- Marks the port in a switchgear fascia where the operator puts the handle to earth the cables. It must not be taken for the switching port, 232 mm below, and has to carry an earthing symbol.
- Datum: the port's centre, on the fascia's flat plastic face.
- The port is a 20 mm hole with an upright slot, 8.5 x 36 mm. A steel handle, 17.8 mm thick and with a 6 x 28 mm cross pin, goes in and out here.
- A padlock eye, 4 mm thick and 40 mm high, stands out of the face 22 mm to the right.
- A hinged flap shuts over the port, from 15 mm left to 68.5 mm right and from 36 mm below to 38 mm above. Its rim then lies 0.5 mm off the face.
- Free face: 50 mm upward, 69 mm to the right, 60 mm to the left and downward.
- Dusty, unheated room. 1,800 a year.

Colour tells two ports apart sooner than print does, so this is a yellow label large enough to frame the port. Polycarbonate film is tough enough for a steel handle that knocks against it. It is cut on a steel-rule die, a cheap tool for a flat outline, and glued to the fascia.

The film is 0.5 mm thick, which alone fills the gap under the flap's rim. Its glue adds about 0.05 mm, so the shut flap rests on the film that much higher, which does no harm.

The main field is an 82 mm disc, its centre 2 mm above the port's, with a small round ear at the upper right. A tab 33 mm high runs out to 55 mm on the right. Beside the lock eye it leaves 30 mm for the symbol. Colour alone doesn't say what the port is for, so a black earthing symbol, 24 mm high, is printed there before the film is cut.

The opening for the eye is 6 x 42 mm. That leaves 1 mm all round, enough to place the label by hand. The openings for the port have the same 1 mm: the hole is 22 mm and the slot 10.5 x 38 mm. At the port's own size, a label 1 mm off both sideways and upward would stand 1.4 mm into the port, where the handle has only 1.1 mm of room, and could catch the film and peel it. With the larger hole it stands in by 0.4 mm at most.

The part in OpenSCAD (millimetres):

```openscad
// Earth port plate.

$fn = 96;

PORT_X = 100;
PORT_Z = 116;
EARTH = [PORT_X, PORT_Z];
PORT_D = 20;
PORT_KEY = [8.5, 36];
PORT_PLATE_D = 82;
PORT_PLATE_T = 0.5;
PORT_PLATE_SHIFT = 2;
PORT_EAR = [22, 33];
PORT_EAR_D = 23;
EYE = [122, PORT_Z];  // padlock eye of the earthing port
EYE_H = 40;
EYE_T = 4;

// A rectangle between two pairs of edges.
module span(u, v, r = 0) {
    offset(r = r) offset(delta = -r)
        translate([u[0], v[0]]) square([u[1] - u[0], v[1] - v[0]]);
}

// The port, with 1 all round for a label that is placed by hand.
module port() {
    circle(d = PORT_D + 2);
    square(PORT_KEY + [2, 2], center = true);
}

linear_extrude(PORT_PLATE_T)
    difference() {
        union() {
            translate([0, PORT_PLATE_SHIFT]) {
                circle(d = PORT_PLATE_D, $fn = 240);
                translate(PORT_EAR) circle(d = PORT_EAR_D);
            }
            span([0, 55], [-15, 18], 1);  // the tab that carries the symbol, printed in black, 24 high, about [40, 1.5]
        }
        port();
        translate(EYE - EARTH) square([EYE_T + 2, EYE_H + 2], center = true);
    }
```
